Inside a robot's hollow plastic arm, this part carries everything from the shoulder to the hand. With the shoulder axis as datum, it meets a 48 mm flange with a 24 mm pilot and four M4 threads on a 38 mm circle, at 45° to the vertical; the arm's two halves are screwed together through it with M3 at 115 mm below, at 237 below and 18 ahead, and at 293 below and 88 ahead, where the arm is about 74, 66 and 44 mm wide inside; the shoulder's round caps, 130 mm across, with a lamp drum of 100 mm inside diameter round the strip, open below for 49° to either side of the vertical, need M3 points at 39 mm to either side and 17 below, and at 40 above. A visitor may pull the hand, 338 mm below and 147 ahead, straight outward with 100 N. Eighty are needed a year.

All the fixing points lie in the arm's middle plane, so a flat strip can follow the bent elbow without being bent itself. I laser-cut it from 6 mm plate of 6061-T6 aluminium and drill the screw holes in a jig.

The outward pull bends the strip across its thickness, worst at the lower flange screws: 100 N × 325 mm = 32.5 N m. Counting a 48 mm width less two 4.5 mm holes, the section is 39 × 6² / 6 = 234 mm³, which gives 139 MPa. As the hand lies 147 mm ahead, the pull also twists the strip with 14.7 N m: 3 × 14,700 / (39 × 6²) = 31 MPa of shear. Together that is 149 MPa, a little over half of this alloy's yield of about 275 MPa. At 4 mm it would be about 335 MPa and stay bent.

Toward the hand the moment falls, so the width steps down from 48 to 40 and 28 mm, and the strip fits the narrowing arm. A 54 mm disc backs the flange, with a 24.2 mm hole for its pilot. Three lugs, 13 mm wide, reach out to the caps' screws; the lower two end 1 mm short of the lamp drum.

The part in OpenSCAD (millimetres):

```openscad
// Arm strip. Lies in the arm's middle plane, and bears a pull of 100 N on the hand; from the shoulder axis, x points to the robot's rear and y up.

$fn = 96;

FLANGE_D = 48;
FLANGE_PCD = 38;
PILOT_D = 24;
STRIP_T = 6;
STRIP_WIDTHS = [48, 40, 28];
CAP_SCREWS = [[-39, -17], [39, -17]];
CAP_TOP_SCREW = [0, 40];
// Way along the arm, x, y
ARM = [[0, 0, -45], [50, 0, -95], [105, 0, -150], [155, -3, -200], [205, -24, -245], [255, -63, -276], [305, -104, -304],
       [335, -128, -322], [360, -147, -338]];
ARM_SCREW_WAYS = [70, 195, 285];
M3_CLEARANCE = 3.4;
M4_CLEARANCE = 4.5;

// The point [x, y] where the first column of rows is at, on a smooth curve through them.
function curve(rows, at) =
    let (
        k = max([for (i = [0 : len(rows) - 2]) if (i == 0 || rows[i][0] <= at) i]),
        a = rows[k],
        b = rows[k + 1],
        before = rows[max(k - 1, 0)],
        after = rows[min(k + 2, len(rows) - 1)],
        h = b[0] - a[0],
        t = (at - a[0]) / h,
        p = (b - before) / (b[0] - before[0]),
        q = (after - a) / (after[0] - a[0]),
        point = (1 + 2 * t) * pow(1 - t, 2) * a + t * pow(1 - t, 2) * h * p
              + t * t * (3 - 2 * t) * b + t * t * (t - 1) * h * q
    )
    [point[1], point[2]];

function polar(d, angles) = [for (a = angles) d / 2 * [cos(a), sin(a)]];

CROSS = [45, 135, 225, 315];

// Circles in a sketch.
module disc(points, d) {
    for (p = points)
        translate(p) circle(d = d);
}

module slot(a, b, width) {
    hull() disc([a, b], width);
}

FLANGE_SCREWS = polar(FLANGE_PCD, CROSS);
ARM_SCREWS = [for (way = ARM_SCREW_WAYS) curve(ARM, way)];

line = concat([[0, 0]], ARM_SCREWS);

linear_extrude(height = STRIP_T, center = true)
    difference() {
        union() {
            circle(FLANGE_D / 2 + 3);
            for (i = [0 : len(STRIP_WIDTHS) - 1])
                slot(line[i], line[i + 1], STRIP_WIDTHS[i]);
            for (p = concat(CAP_SCREWS, [CAP_TOP_SCREW]))
                slot([0, 0], p, 13);
        }
        disc([[0, 0]], PILOT_D + 0.2);
        disc(FLANGE_SCREWS, M4_CLEARANCE);
        disc(concat(CAP_SCREWS, [CAP_TOP_SCREW], ARM_SCREWS), M3_CLEARANCE);
    }
```
